We need a pod that carries a spraying drone's motor on its arm, 12,000 a year. Origin: rotor axis and tube axis; x points outward, z up.

- Tube: 40 mm, ends at x = -53, with a 5.1 mm hole underneath at x = -68. A separate half-shell holds it from above by four M3 screws at x = -85 and -76, y = ±25.2.
- Seal: a foam disc, 40 mm across and 6 mm thick, with an opening for the plug. It is stuck on the pod, against the tube's end.
- Motor base: 90 mm, seated at z = 3, with an 84.6 mm register 1.5 mm deep and M4 threads at x, y = ±22. Above z = 7 a bell of 45 mm radius spins.
- Controller: 60 x 32 mm, centred at x = 2, 18.4 mm high with its socket. It cools through its base.
- A 21 x 10.4 mm plug passes from tube to pod.
- Underneath, a nozzle holder with a 35 mm face takes two M3 screws at y = ±13.5.

Thrust reaches 128 N, torque 4.7 N m. Rain and pesticide fall on it.

The controller needs a metal floor to shed its heat, and the tube needs a stiff saddle, so one A380 die casting does both. At 12,000 a year the die pays.

The cup is 90 mm across with 2.5 mm walls. The controller's nest lies at z = -17, 20 mm under the motor, which clears its socket by 1.6 mm. Four pillars take the motor's screws from below.

The saddle starts at x = -97. Thrust bends it by 128 N x 73 mm = 9.3 N m about its middle, so cheeks run from the clamp's ears into the cup. They are cored from below, and the M3 threads go 9 mm deep. A cast peg, 2.5 mm high, enters the tube's hole and sets the rotor upright.

A bulkhead closes the tube's end above the rim, 1 mm clear of the bell. The tube stops short of its drafted face, by 3.7 mm at the bottom and 4.4 mm at the top, and the squeezed foam seal fills that gap. Under the bulkhead a slide forms a half-round port of 16 mm radius, which passes the plug. Water that gets in leaves by four 3.5 mm drains. Threads are masked when the casting is painted.

CAD program (CadQuery, mm):

```python
"""Motor mount."""

import math
import cadquery as cq


def sin(angle):
    return math.sin(math.radians(angle))


def cos(angle):
    return math.cos(math.radians(angle))


def tan(angle):
    return math.tan(math.radians(angle))


def polar(r, angle):
    return r * cos(angle), r * sin(angle)


SIDES = (1, -1)
CORNERS = ((1, 1), (-1, 1), (-1, -1), (1, -1))
DRAFT = 1
DIE_DRAFT = 3
M4_CLEAR = 4.5
TUBE_D = 40
PEG_D = 5
POD_D, POD_BOTTOM, POD_TOP, POD_WALL, POD_PAD_Z = 90, -23, 3, 2.5, -17
CLAMP_START, CLAMP_D, CLAMP_GAP = -97, 45.6, 0.5
CLAMP_EAR_X = -92
CLAMP_EAR_Y = 30
CLAMP_CHEEK_H = 13
CLAMP_SCREWS = [(x, s * 25.2) for x in (-85, -76) for s in SIDES]
CLAMP_PEG_X, CLAMP_PEG_H, CLAMP_GATE_X, CLAMP_TAP = -68, 2.5, -56, 9
BULKHEAD_X = -49.3
BULKHEAD_BACK = -46
PORT_R = 16
POD_DRAINS, POD_DRAIN_D = [polar(33.5, a) for a in range(0, 360, 90)], 3.5
BASE_SCREWS, BASE_SCREW_SINK = [(sx * 22, sy * 22) for sx, sy in CORNERS], 1.8
ESC = (60, 32, 9)
ESC_X = 2
HOLDER_SCREW_Y = 13.5


def oblong(u0, u1, v0, v1, radius, corners=None):
    """A rectangle with its corners, or the selected ones, rounded."""
    return (
        cq.Sketch()
        .push([((u0 + u1) / 2, (v0 + v1) / 2)])
        .rect(abs(u1 - u0), abs(v1 - v0))
        .reset()
        .vertices(corners)
        .fillet(radius)
        .reset()
    )


def level(z, way=1):
    """The workplane at that height, facing up (1) or down (-1)."""
    return cq.Workplane(cq.Plane((0, 0, z), (1, 0, 0), (0, 0, way)))


def turned(profile):
    """A profile of (radius, z) or (radius, z, corner radius) revolved about Z."""
    sketch = cq.Sketch().polygon([p[:2] for p in profile + profile[:1]])
    for u, v, radius in [p for p in profile if len(p) > 2]:
        sketch = sketch.reset().vertices(cq.selectors.NearestToPointSelector((u, v, 0))).fillet(radius)
    return cq.Workplane("XZ").placeSketch(sketch.reset()).revolve(360, (0, 0, 0), (0, 1, 0))


def bulkhead_face(z):
    """The x of the bulkhead's drafted face at that height."""
    return BULKHEAD_X + (z + TUBE_D / 2) * tan(DRAFT)


def tube_room():
    """The tube's seat, as far as the bulkhead."""
    start = CLAMP_START - 1
    side = (
        cq.Workplane("XZ")
        .polyline([(start, -30), (bulkhead_face(-30), -30), (bulkhead_face(30), 30), (start, 30)])
        .close()
        .extrude(30, both=True)
    )
    return cq.Workplane("YZ", origin=(start, 0, 0)).circle(TUBE_D / 2).extrude(-CLAMP_START).intersect(side)


def pod_room():
    """The hollow of the cup and of the tube's saddle."""
    r = POD_D / 2 - POD_WALL
    peg = (
        cq.Workplane("XY", origin=(CLAMP_PEG_X, 0, -TUBE_D / 2 - 0.5))
        .circle((PEG_D + 0.08) / 2)
        .extrude(CLAMP_PEG_H + 0.5, taper=2)
    )
    cup = turned([(0, POD_BOTTOM + POD_WALL), (r - 5.3, POD_BOTTOM + POD_WALL, 1), (r - 4.9, -12.5), (r - 0.5, -12.5, 1),
                  (r - 0.1, POD_TOP), (0, POD_TOP)])
    return cup.union(tube_room().cut(peg))  # leaves the peg that clocks the pod


def lead_port():
    """The slide's pin for the way from the tube into the cup, under the rim; the arm's plug passes it."""
    start, length = BULKHEAD_X - 1, 15
    side = (
        cq.Workplane("XZ")
        .polyline([(start, CLAMP_GAP), (start + length, CLAMP_GAP - length * tan(DIE_DRAFT)), (start + length, -20), (start, -20)])
        .close()
        .extrude(20, both=True)
    )
    return cq.Workplane("YZ", origin=(start, 0, 0)).circle(PORT_R).extrude(length, taper=DIE_DRAFT).intersect(side)


def clamp_shell(side, end):
    """The upper (1) or lower (-1) half of the smooth sleeve round the tube."""
    half = (
        level(side * CLAMP_GAP, side)
        .center((CLAMP_START + end) / 2, 0)
        .rect(end - CLAMP_START, 2 * CLAMP_D)
        .extrude(CLAMP_D, taper=DIE_DRAFT / 2)
    )
    return cq.Workplane("YZ", origin=(CLAMP_START, 0, 0)).circle(CLAMP_D / 2).extrude(end - CLAMP_START).intersect(half)


def make_motor_mount(finished=True):
    """A bulkhead closes the tube's end above the rim, and the rim runs all round under the motor. Four holes drain the cup."""
    r, split, nest, rim = POD_D / 2, -CLAMP_GAP, ESC_X - ESC[0] / 2 - 0.2, ESC[1] / 2 + 0.2
    ear, shell, into_cup = CLAMP_EAR_Y, CLAMP_D / 2, -30

    side = (
        cq.Workplane("XZ")
        .polyline([(bulkhead_face(split), split), (-30, split), (-30, POD_TOP), (BULKHEAD_BACK, POD_TOP),
                   (BULKHEAD_BACK - 0.5, shell + 1), (bulkhead_face(shell + 1), shell + 1)])
        .close()
        .extrude(30, both=True)
    )
    bulkhead = cq.Workplane("YZ", origin=(BULKHEAD_X, 0, 0)).circle(shell).extrude(15).intersect(side)

    mount = level(split, -1).placeSketch(oblong(CLAMP_EAR_X, into_cup, -ear, ear, 3, "<X")).extrude(CLAMP_CHEEK_H, taper=2)
    for s in SIDES:  # the cheeks run from the screws into the cup, and are cored from below
        for start, depth in ((CLAMP_SCREWS[-1][0] + 4.5, CLAMP_CHEEK_H - 3), (CLAMP_EAR_X + 2.7, CLAMP_CHEEK_H - CLAMP_TAP)):
            mount = mount.cut(
                level(split - CLAMP_CHEEK_H)
                .placeSketch(oblong(start, into_cup + 5, s * 12, s * (ear - 2.7), 1.5))
                .extrude(depth, taper=2)
            )
    mount = mount.union(clamp_shell(-1, into_cup))
    # a flat for the gate
    mount = mount.union(level(POD_BOTTOM).center(CLAMP_GATE_X, 0).circle(4).extrude(POD_WALL, taper=-10))
    mount = mount.union(
        turned([(0, POD_BOTTOM), (r - 5.3, POD_BOTTOM, 1), (r - 5, -15), (r - 0.4, -15, 1), (r, split), (r - 0.1, POD_TOP), (0, POD_TOP)])
    )
    mount = mount.union(bulkhead).cut(pod_room()).cut(lead_port())

    mount = mount.union(
        level(POD_BOTTOM + 1)
        .placeSketch(oblong(nest - 2.2, 26, -rim - 2.2, rim + 2.2, 3))
        .extrude(POD_PAD_Z - POD_BOTTOM + 0.5, taper=DIE_DRAFT)
    )
    # the controller's nest
    mount = mount.cut(
        level(POD_PAD_Z + 2, -1).placeSketch(oblong(nest - 0.1, 30, -rim - 0.1, rim + 0.1, 3)).extrude(2, taper=DIE_DRAFT)
    )
    mount = mount.union(level(POD_BOTTOM + 1).pushPoints(BASE_SCREWS).circle(5).extrude(POD_TOP - POD_BOTTOM - 1, taper=2))
    mount = mount.cut(level(POD_BOTTOM).pushPoints(BASE_SCREWS).circle(8.2 / 2).extrude(BASE_SCREW_SINK, taper=DIE_DRAFT))
    mount = mount.cut(
        level(POD_BOTTOM + POD_WALL, -1).pushPoints(POD_DRAINS).circle(POD_DRAIN_D / 2).extrude(POD_WALL, taper=DIE_DRAFT)
    )
    if finished:
        mount = mount.cut(level(split, -1).pushPoints(CLAMP_SCREWS).circle(1.5).extrude(CLAMP_TAP))
        mount = mount.cut(level(POD_BOTTOM).pushPoints(BASE_SCREWS).circle(M4_CLEAR / 2).extrude(POD_TOP - POD_BOTTOM))
        mount = mount.cut(
            level(POD_BOTTOM).pushPoints([(0, s * HOLDER_SCREW_Y) for s in SIDES]).circle(1.5).extrude(POD_PAD_Z - POD_BOTTOM)
        )
    return mount


result = make_motor_mount()
```
